Top cover of a small outdoor servo. It mounts the servo, holds the upper shaft ends and stops the output. Datum: case centre, z = 0 at the seam under the flanges, mm.
- Body below: 40.5 x 20.4. A deck rim, 38.0 x 17.9, enters to z 1.2. Its seats at (±17.4, ±7.3) carry the cover; 2 mm thread-forming screws rise there to z 7.2.
- Frame: M3 screws at (±24, ±5); length up to 60.
- Output at (4.25, 0): gear 16.75 across, up to z 8; bearing 13 x 3.5 from z 12, 360 N; 5.3 neck with 5 x 1 O-ring; spline from z 17.7, left free.
- Bushes, 2.4 long from z 11.9: 3.03 across at (-7.70, -4.50) and (-12.55, -0.03), 4.53 at (-5.60, 2.55).
- Wheel on the last axis: 12.45 across, z 8.5 to 11.5.
- Stop pin: 3 mm, z 10, reach 8.7, -14.5 degrees at mid travel. Stop it 105 degrees each way against 3.4 N m.
- 30,000 a year.

The cover has to place four shafts and take 444 N from the stop pin, in a shape that would be slow to mill. Injection moulded PA6-GF30 gives bosses, seats and flanges in one shot, with 0.6 degrees of draft on the main walls.

- The room is 0.06 tight on the deck's rim, which centres the bearing seats over the lower ones.
- The side walls are about 1.2 thick. They are hollowed to about 0.9 beside the last wheel, which would otherwise nearly touch.
- The bearing pocket has 1.5 of wall and is 0.15 deeper than the bearing. Above it, a 6.9 seat squeezes the O-ring by a fifth.
- Each stop block is 5 long behind its face and tied to roof and side wall. Over the pin it runs on as a web, with a root radius of 1.8 to spread the stress. The larger block is cored.
- The flanges are 3.7 thick and 54.5 over their ends, with 3.6 holes for the M3 screws.

The model, in FreeCAD:

```python
"""Gear cover."""

import math
import FreeCAD as App
import Part
from FreeCAD import Vector


def turned(v, angle):
    return App.Rotation(Vector(0, 0, 1), angle).multVec(v)


LENGTH = 40.5
WIDTH = 20.4
CORNER_R = 1.5
WALL = 1.2
COVER_H = 14.3
DRAFT = 0.6  # degrees on moulded walls
EDGE_R = 0.5
LEAD_IN = 0.3  # rounding of the flanges' top edge, room between stop blocks and bearing, and drop from the last shaft's shoulder to its wheel
SLIP = 0.1  # play between case pieces
ROOM_L, ROOM_W, ROOM_R = LENGTH - 2 * WALL, WIDTH - 2 * WALL, 1.6  # inside of the case
DECK_L, DECK_W = ROOM_L - SLIP, ROOM_W - SLIP
SHAFT_X = LENGTH / 2 - 16
MOTOR_X = -10.4
SCREW_PITCH = (34.8, 14.6)
FLANGE_SPAN, FLANGE_T, BAND = 54.5, 3.7, 0.15
MOUNT_PITCH, MOUNT_D = (48, 10), 3.6  # standard servo mounting pattern, for M3 screws
PAD_ENDS, PAD_W, PAD_TOP, PAD_RADII = (-16.8, 16), 18.6, 15.4, (2, 6)
DOME_D, DOME_TOP, DOME_FLAT_D = 17.8, 17.7, 10
ROOF, PAD_ROOF, PAD_WALL = 12.9, 13.8, 1.4  # ceilings of the gear room
BOSS_D, PILOT_D, PILOT_DEPTH = 4.6, 1.7, 9  # case screw bosses
BEARING_BOSS_D, BUSH_BOSS_WALL, BEARING_FLOAT = 16, 1.2, 0.15
SHAFT_HOLE_D, SEAL_SEAT_D, SEAL_LIP = 6.2, 6.9, 0.8
RIM_GRIP = 0.06  # the cover is this much tight on the deck's rim, which centres it
WHEEL_WAY_D, STOP_WAY_D = 13.2, 18.3  # hollows in the side walls for the third wheel and the stop pin
STOP_BLOCK_L = 5  # behind its face
STOP_TIE_L, STOP_ROOT_R = 2.5, 1.8  # over the pin, each block runs on as a web between the bearing boss and the side wall
STOP_CORE_D, STOP_CORE_AT = 2, Vector(11, -4.5, 0)  # hollow in the larger block, along and across the pin at that stop
RIM_TOP = 1.2
CENTRES = (5.25, 6.6, 7.42, 10.17)  # of the four meshes, from the motor on
FIRST_ANGLE, THIRD_ANGLE = -59, 165.5  # from the motor and from the shaft
SHAFT_AT, MOTOR_AT = Vector(SHAFT_X, 0, 0), Vector(MOTOR_X, 0, 0)
FIRST_AT = MOTOR_AT + turned(Vector(CENTRES[0], 0, 0), FIRST_ANGLE)
THIRD_AT = SHAFT_AT + turned(Vector(CENTRES[3], 0, 0), THIRD_ANGLE)
SPAN = (THIRD_AT - FIRST_AT).Length
SECOND_ANGLE = math.degrees(math.acos((SPAN**2 + CENTRES[1]**2 - CENTRES[2]**2) / (2 * SPAN * CENTRES[1])))
SECOND_AT = FIRST_AT + turned(THIRD_AT - FIRST_AT, SECOND_ANGLE) * (CENTRES[1] / SPAN)
NEUTRAL = THIRD_ANGLE - 180  # the stop pin points away from the third gear
PIN_BUSH, JOURNAL_BUSH = 4.5, 3  # outer diameters
BUSH_L = 2.4
END_PLAY = 0.1
SMALL_EDGE = 0.2  # chamfer at the mouth of the bearing pocket
HIGH_SHOULDER = 11.8
THIRD_FACE = 3.0
FACE_GAP = 0.5
THIRD_TOP = HIGH_SHOULDER - LEAD_IN
UPPER_BUSH_Z = HIGH_SHOULDER + END_PLAY
BUSH_SEATS = ((FIRST_AT, JOURNAL_BUSH), (SECOND_AT, JOURNAL_BUSH), (THIRD_AT, PIN_BUSH))
OUTPUT_TOP = THIRD_TOP - THIRD_FACE - FACE_GAP
BEARING_D = 13
BEARING_W = 3.5
UPPER_BEARING_Z = THIRD_TOP + FACE_GAP
OUTER_SHOULDER_D = 11.8
BEARING_RELIEF = 0.3
STOP_PIN_D = 3
STOP_TRAVEL = 105


def round_step(d, start, end, at=Vector(0, 0, 0), taper=0):
    """A boss or bore of diameter d from one level to another, drafted toward its end."""
    height = abs(end - start)
    base = Vector(at.x, at.y, start)
    way = Vector(0, 0, 1 if end > start else -1)
    if taper:
        return Part.makeCone(d / 2, d / 2 - height * math.tan(math.radians(taper)), height, base, way)
    return Part.makeCylinder(d / 2, height, base, way)


def screw_places():
    return [Vector(sx * SCREW_PITCH[0] / 2, sy * SCREW_PITCH[1] / 2, 0) for sx in (1, -1) for sy in (1, -1)]


def outline(ends, width, radii, z, inset=0):
    """A rounded rectangle between two ends along x, with a corner radius for each end."""
    x0, x1, y = ends[0] + inset, ends[1] - inset, width / 2 - inset
    r0, r1 = radii[0] - inset, radii[1] - inset
    corners = (
        (x1 - r1, r1 - y, r1, 270),
        (x1 - r1, y - r1, r1, 0),
        (x0 + r0, y - r0, r0, 90),
        (x0 + r0, r0 - y, r0, 180),
    )
    arcs = [Part.makeCircle(r, Vector(cx, cy, z), Vector(0, 0, 1), a, a + 90) for cx, cy, r, a in corners]
    edges = []
    for arc, following in zip(arcs, arcs[1:] + arcs[:1]):
        edges += [arc, Part.makeLine(arc.Vertexes[-1].Point, following.Vertexes[0].Point)]
    return Part.Wire(edges)


def moulded(ends, width, radii, start, end, taper, inset=0, edge_r=0):
    """A drafted block on a rounded rectangle, with its top edge rounded if edge_r is given."""
    draw_in = (end - start) * math.tan(math.radians(taper))
    block = Part.makeLoft([outline(ends, width, radii, start, inset), outline(ends, width, radii, end, inset + draw_in)], True, True)
    if edge_r:
        block = block.makeFillet(edge_r, [e for e in block.Edges if abs(e.CenterOfMass.z - end) < 0.001])
    return block


def flared_box(x_ends, y_ends, start, end):
    """A box that widens upward by the draft on all four sides."""
    sections = []
    for z, grow in ((start, 0), (end, (end - start) * math.tan(math.radians(DRAFT)))):
        x0, x1 = x_ends[0] - grow, x_ends[1] + grow
        y0, y1 = y_ends[0] - grow, y_ends[1] + grow
        sections.append(Part.makePolygon([Vector(x0, y0, z), Vector(x1, y0, z), Vector(x1, y1, z), Vector(x0, y1, z), Vector(x0, y0, z)]))
    return Part.makeLoft(sections, True, True)


def stop_blocks():
    """Two blocks that grow out of the side walls; the stop pin lies flat against one at each end of its travel."""
    foot = OUTPUT_TOP + FACE_GAP
    room = flared_box((-ROOM_L / 2, ROOM_L / 2), (-(ROOM_W + WALL) / 2, (ROOM_W + WALL) / 2), foot, PAD_ROOF)
    bearing_room = round_step(BEARING_D + 2 * LEAD_IN, foot, PAD_ROOF, SHAFT_AT, taper=DRAFT)
    wheel_room = round_step(WHEEL_WAY_D, foot, PAD_ROOF, THIRD_AT, taper=DRAFT)
    blocks = []
    for side in (1, -1):
        y_ends = sorted((side * (STOP_PIN_D / 2 - STOP_TIE_L), side * (STOP_PIN_D / 2 + STOP_BLOCK_L)))
        block = flared_box((0, ROOM_W), y_ends, foot, PAD_ROOF)
        # the pin's way under each web, which leaves the face with a round root
        face, back = STOP_PIN_D / 2, STOP_PIN_D / 2 - 2 * STOP_TIE_L
        lean = (UPPER_BEARING_Z - foot) * math.tan(math.radians(DRAFT))
        profile = Part.makePolygon([
            Vector(0, side * back, foot),
            Vector(0, side * face, foot),
            Vector(0, side * (face - lean), UPPER_BEARING_Z),
            Vector(0, side * (back + lean), UPPER_BEARING_Z),
            Vector(0, side * back, foot),
        ])
        way = Part.Face(profile).extrude(Vector(ROOM_W, 0, 0))
        roots = [e for e in way.Edges if abs(e.CenterOfMass.z - UPPER_BEARING_Z) < 0.001 and abs(e.Length - ROOM_W) < 0.001]
        way = way.makeFillet(STOP_ROOT_R, roots)
        for shape in (block, way):
            shape.rotate(Vector(0, 0, 0), Vector(0, 0, 1), NEUTRAL + side * STOP_TRAVEL)
            shape.translate(SHAFT_AT)
        blocks.append(block.common(room).cut(bearing_room).cut(wheel_room).cut(way))
    core = round_step(STOP_CORE_D, foot, ROOF, SHAFT_AT + turned(STOP_CORE_AT, NEUTRAL - STOP_TRAVEL), taper=DRAFT)
    return [blocks[0], blocks[1].cut(core)]


bearing_top, dome_h = UPPER_BEARING_Z + BEARING_W + BEARING_FLOAT, DOME_TOP - PAD_TOP

# flanges, hood and raised pad
flange_r = CORNER_R - EDGE_R
cover = moulded((-FLANGE_SPAN / 2, FLANGE_SPAN / 2), WIDTH, (flange_r, flange_r), 0, FLANGE_T, DRAFT, edge_r=LEAD_IN)
hood = moulded((-LENGTH / 2, LENGTH / 2), WIDTH - 2 * BAND, (CORNER_R, CORNER_R), FLANGE_T - EDGE_R, COVER_H, DRAFT, edge_r=EDGE_R)
pad = moulded(PAD_ENDS, PAD_W, PAD_RADII, COVER_H, PAD_TOP, 2 * DRAFT, edge_r=EDGE_R / 2)
cover = cover.fuse(hood).removeSplitter()
cover = cover.fuse(pad).removeSplitter()

# dome round the shaft
crown = Part.makePolygon([
    Vector(SHAFT_X + DOME_D / 2, 0, PAD_TOP),
    Vector(SHAFT_X, 0, PAD_TOP),
    Vector(SHAFT_X, 0, DOME_TOP),
    Vector(SHAFT_X + DOME_FLAT_D / 2, 0, DOME_TOP),
])
shoulder = Part.BezierCurve()
shoulder.setPoles([
    Vector(SHAFT_X + DOME_FLAT_D / 2, 0, PAD_TOP + dome_h),
    Vector(SHAFT_X + DOME_D / 2 - EDGE_R / 2, 0, PAD_TOP + dome_h),
    Vector(SHAFT_X + DOME_D / 2, 0, PAD_TOP),
])
dome = Part.Face(Part.Wire(crown.Edges + [shoulder.toShape()])).revolve(SHAFT_AT, Vector(0, 0, 1), 360)
cover = cover.fuse(dome).removeSplitter()

# gear room
room_l, room_w = DECK_L - RIM_GRIP, DECK_W - RIM_GRIP
cover = cover.cut(moulded((-room_l / 2, room_l / 2), room_w, (ROOM_R, ROOM_R), 0, ROOF, DRAFT))
for way_d, at in ((WHEEL_WAY_D, THIRD_AT), (STOP_WAY_D, SHAFT_AT)):
    cover = cover.cut(round_step(way_d, 0, ROOF, at, taper=DRAFT)).removeSplitter()
cover = cover.cut(moulded(PAD_ENDS, PAD_W, PAD_RADII, ROOF, PAD_ROOF, 2 * DRAFT, inset=PAD_WALL))

# bosses for the case screws, the upper bearing and the three bushes
for at in screw_places():
    cover = cover.fuse(round_step(BOSS_D, RIM_TOP, ROOF + EDGE_R, at, taper=-DRAFT)).removeSplitter()
    cover = cover.cut(round_step(PILOT_D, RIM_TOP, RIM_TOP + PILOT_DEPTH, at, taper=DRAFT))
cover = cover.fuse(round_step(BEARING_BOSS_D, COVER_H, UPPER_BEARING_Z, SHAFT_AT, taper=2 * DRAFT)).removeSplitter()
for at, bush_d in BUSH_SEATS:
    cover = cover.fuse(round_step(bush_d + 2 * BUSH_BOSS_WALL, COVER_H, UPPER_BEARING_Z, at, taper=2 * DRAFT)).removeSplitter()
for block in stop_blocks():
    cover = cover.fuse(block).removeSplitter()

# seats
for at, bush_d in BUSH_SEATS:
    cover = cover.cut(round_step(bush_d, UPPER_BUSH_Z, UPPER_BUSH_Z + BUSH_L, at))
cover = cover.cut(round_step(BEARING_D, UPPER_BEARING_Z, bearing_top, SHAFT_AT))
cover = cover.cut(round_step(BEARING_D + 2 * SMALL_EDGE, UPPER_BEARING_Z, UPPER_BEARING_Z + SMALL_EDGE, SHAFT_AT, taper=45))
cover = cover.cut(round_step(OUTER_SHOULDER_D, bearing_top, bearing_top + BEARING_RELIEF, SHAFT_AT, taper=45))
cover = cover.cut(round_step(SEAL_SEAT_D, bearing_top, DOME_TOP - SEAL_LIP, SHAFT_AT))
cover = cover.cut(round_step(SHAFT_HOLE_D, bearing_top, DOME_TOP, SHAFT_AT))
for sx in (1, -1):
    for sy in (1, -1):
        at = Vector(sx * MOUNT_PITCH[0] / 2, sy * MOUNT_PITCH[1] / 2, 0)
        cover = cover.cut(round_step(MOUNT_D, FLANGE_T, 0, at, taper=DRAFT))

result = cover.removeSplitter()
Part.show(result)
```
